Stage crews hang a walking robot from a gantry and lift it by hand. It needs grips on its back, 800 a year in all.

- The grip is fixed to a 3 mm flat plate, by two M5 screws from the plate's inner side, 82 mm apart one above the other.
- A plastic cover stands about 30 mm behind the plate. The grip passes through a slot in it, at most 12 mm wide and 96 mm high, which should look closed.
- It must take a 12 mm rope or an operator's fingers outside the cover.
- Load: the whole robot, 44.5 kg, on one grip with a jerk of twice its weight, so 870 N upward.
- In a fall on the back it touches the floor first, and must pass the blow to the plate, not to the cover.

Everything this grip does lies in one plane, so it can be a flat profile. I laser-cut it from 10 mm 6061-T6 plate and tap two M5 holes, 15 mm deep, into its edge. There is no tool to pay for.

The profile is 94 mm high and stands 73 mm off the plate. Two arms, each 12 mm high, run straight back to the plate and carry a fall past the cover. The outer opening is 70 × 26 mm, enough for the rope or three to four fingers. The outer corners have a 20 mm radius, which is kinder to hands and floors.

The laser leaves the edges along both faces square, and these would chafe a loaded rope and cut into fingers. Those round the outer opening and along the outer bar are therefore rounded to 3 mm, with a stock corner-rounding cutter. The rounding runs on along the outside of the arms to the plate, so I ask the cover's designer to give the slot 3 mm corners too, and it still looks closed there.

A second upright bar, 10 mm deep, stands 25 to 35 mm from the plate and fills the cover's slot. It keeps its full width up to 32 mm, where its rounding begins.

With the rope at the far end of the opening, 870 N × 55 mm over the 82 mm screw spacing pulls on the lower screw with about 0.58 kN, a small part of an M5's preload.

CAD program (CadQuery, mm):

```python
"""Back handle. Takes a hand or the gantry's sling, and the blow of a fall on the back; its inner bar fills the slot in the cover.
The plate's outer face lies at y = 51 and the handle stands off it toward +y; z is up, with the handle's foot at z = 198."""

import cadquery as cq

PITCH = {2: 0.4, 3: 0.5, 4: 0.7, 5: 0.8, 6: 1, 8: 1.25, 16: 1}
CAGE_Y, CAGE_T = 48, 3
HANDLE_Y = (86, 124)
HANDLE_Z = (198, 292)
HANDLE_T = 10
HANDLE_BAR = 12
HANDLE_EDGE = 3  # radius that spares rope and fingers


def blind(d, depth, core):
    """Tapped or reamed to depth along +y; the core drill goes 2 further."""
    return (
        cq.Workplane("XY")
        .polyline([
            (0, 0),
            (d / 2, 0),
            (d / 2, depth),
            (core / 2, depth),
            (core / 2, depth + 2),
            (0, depth + 2 + 0.3 * core),
        ])
        .close()
        .revolve(360, (0, 0), (0, 1))
    )


def tapped(m, depth):
    return blind(m, depth, m - PITCH[m])


(skin_y, reach), (foot, top), root_y = HANDLE_Y, HANDLE_Z, CAGE_Y + CAGE_T
gap, behind = top - foot - 2 * HANDLE_BAR, (True, False, True)
middle = (foot + top) / 2

outer_opening = (
    cq.Workplane("XY", origin=(0, skin_y, middle))
    .box(HANDLE_T, reach - HANDLE_BAR - skin_y, gap, centered=behind)
    .edges("|X")
    .fillet(8)
)
inner_opening = (
    cq.Workplane("XY", origin=(0, 0, middle))
    .box(HANDLE_T, skin_y - HANDLE_T, gap, centered=behind)
    .edges("|X")
    .fillet(8)
)
handle = (
    cq.Workplane("XY", origin=(0, root_y, middle))
    .box(HANDLE_T, reach - root_y, top - foot, centered=behind)
    .edges("|X and >Y")
    .fillet(HANDLE_BAR + 8)
    .cut(outer_opening)
    .cut(inner_opening)
)

# Edges of both faces round the outer opening and the outer bar; the rounding runs on along the arms to the plate
handle = (
    handle.edges()
    .filter(lambda e: abs(e.Center().x) > HANDLE_T / 3 and e.Center().y > skin_y - 1)
    .fillet(HANDLE_EDGE)
)

for z in (foot + HANDLE_BAR / 2, top - HANDLE_BAR / 2):
    handle = handle.cut(tapped(5, 15).translate((0, root_y, z)))

result = handle
```
